Two sprung contact jaws hold the top of a fuse carrier shut, and they need a rigid seat on the iron cap of a post. The cap offers one upright lug with an M8 bolt, whose axis at the lug's seat is the datum. The jaws sit 53 mm above it on a plane square to the lug's seat. Their feet reach 25 mm to each side and 26 mm toward the fuse, and two M6 bolts hold them, 16 mm apart across and 11 mm toward the fuse. The cap's top is 23.5 mm below the datum. Opening neglected contacts pulls the jaws upward with an estimated 250 N, 20 mm on the fuse side of the lug's seat, and a hook stick may knock them sideways. It works outdoors, and 2,000 a year are wanted.

Two seats at right angles call for a plain angle. I cut it by laser from 4 mm S355, bend it once with a 4 mm inside radius, and galvanise it.

It is 50 mm wide, the width of both jaw feet together, and its top is 35 mm deep, so the feet are backed by steel from the bend to their far edge. The weakest section of the upright is at the 9 mm bolt hole. There the pull gives 250 × 22 / (41 × 4² / 6) = 50 N/mm², far below the steel's yield of 355 N/mm².

A single bolt could let the support turn when the jaws are struck from the side. The upright therefore runs down to 0.5 mm above the cap, and a lower corner, 25 mm off the bolt, touches after about 1°.

The M6 holes come within 4 mm of the bend and would be pulled out of round, so they are drilled after bending.

The part in CadQuery (millimetres):

```python
"""Latch support.

The origin is the outer top corner, where the outer faces would meet without the bend's radius.
The fuse lies toward -x and z points up along the upright, so the bolt's axis meets the lug's seat at (-4, 0, -53).
"""

import cadquery as cq

LUG_BOLT_Z = -53
SUPPORT_W = 50
SUPPORT_H = 76
SUPPORT_L = 35
SUPPORT_T = 4
JAW_W = 30
JAW_HOLE_Y = 8
CLEAR = {6: 6.6, 8: 9, 10: 11}
JAW_HOLES = [(-JAW_W / 2, y) for y in (-JAW_HOLE_Y, JAW_HOLE_Y)]
BEND_R = 2 * SUPPORT_T

support = (
    cq.Workplane("XZ")
    .moveTo(0, -SUPPORT_H)
    .lineTo(0, -BEND_R)
    .tangentArcPoint((-BEND_R, 0), relative=False)
    .lineTo(-SUPPORT_L, 0)
    .lineTo(-SUPPORT_L, -SUPPORT_T)
    .lineTo(-BEND_R, -SUPPORT_T)
    .tangentArcPoint((-SUPPORT_T, -BEND_R), relative=False)
    .lineTo(-SUPPORT_T, -SUPPORT_H)
    .close()
    .extrude(SUPPORT_W / 2, both=True)
)
support = (
    support.faces(">Z")
    .workplane(origin=(0, 0, 0))
    .pushPoints(JAW_HOLES)
    .hole(CLEAR[6])
)
support = (
    support.faces(">X")
    .workplane(origin=(0, 0, LUG_BOLT_Z))
    .hole(CLEAR[8])
)

result = support
```
